Design the end cap of a motor can on a wearable walking robot. It keeps hands and dust off the encoder and gets knocked against chairs. Take the can's rim and axis as datum: outside 50 mm, bore 44 mm. Two M3 x 8 countersunk screws come in through the wall from opposite sides, 4.5 mm below the rim. A flat seat crosses the bore, 9 mm below the rim at the hips and 11 mm at the knees. On it sits the encoder, 32 mm long in line with the screws and 20 mm wide, with half-round ends, and its own screw heads reach up to 1 mm above the rim. Leads leave the encoder at right angles to the screws, toward a slot 10 mm wide in the can's wall, open at the rim; a cover of its own shuts the slot from outside. We need 400 a year.

With 400 a year and no mould, powder-printed PA12 suits a small hollow cap that has to be tough rather than stiff.

A spigot of 43.8 mm centres it in the bore. It goes 8.5 mm deep, which stops at least 0.5 mm short of the encoder's seat and gives the side screws something to hold. They run into heat-set brass inserts, since threads in printed nylon wear when the cap is opened for service.

The hollow is 34 mm across, 1 mm clear of each end of the encoder. It rises 2.5 mm above the rim, so the encoder's screw heads have at least 1.5 mm of air, and the roof over it is another 2.5 mm thick. On the lead side a 14 mm wide notch opens the spigot to the can's slot, so that the leads are not pinched when the cap goes on. The outer edge is rounded to 4 mm for knocks and hands.

The part in OpenSCAD (millimetres):

```openscad
// Can cap.

$fn = 96;

CAN_D = 50;
CAN_BORE = 44;
CLEAR_3 = 3.4;
eps = 0.01;

r = CAN_D / 2;
spigot = CAN_BORE / 2 - 0.1;
bore = 17;
top = 5;
rim_r = 4;


// Holes into the spigot from both sides, down from the can's inner face.
module can_screws(height, d, depth) {
    for (side = [1, -1])
        translate([0, side * (CAN_D / 2 - 0.3), height])
            rotate([-90 * side, 0, 0])
                translate([0, 0, -depth])
                    cylinder(d = d, h = depth);
}


module cap() {
    rotate_extrude()
        polygon(concat(
            [[bore, -8.5], [spigot - 0.5, -8.5], [spigot, -8], [spigot, 0], [r, 0]],
            [for (k = [0:24]) let (a = k * 90 / 24)
                [r - rim_r + rim_r * cos(a), top - rim_r + rim_r * sin(a)]],
            [[0, top], [0, 2.5], [bore, 2.5]]
        ));
}


difference() {
    cap();
    translate([-r, -7, -8.5 - eps])
        cube([r - 12, 14, 8.5 + eps]);
    can_screws(-4.5, 4, 7.1);  // for heat-set inserts
    can_screws(-4.5, CLEAR_3, 8.5);
}
```
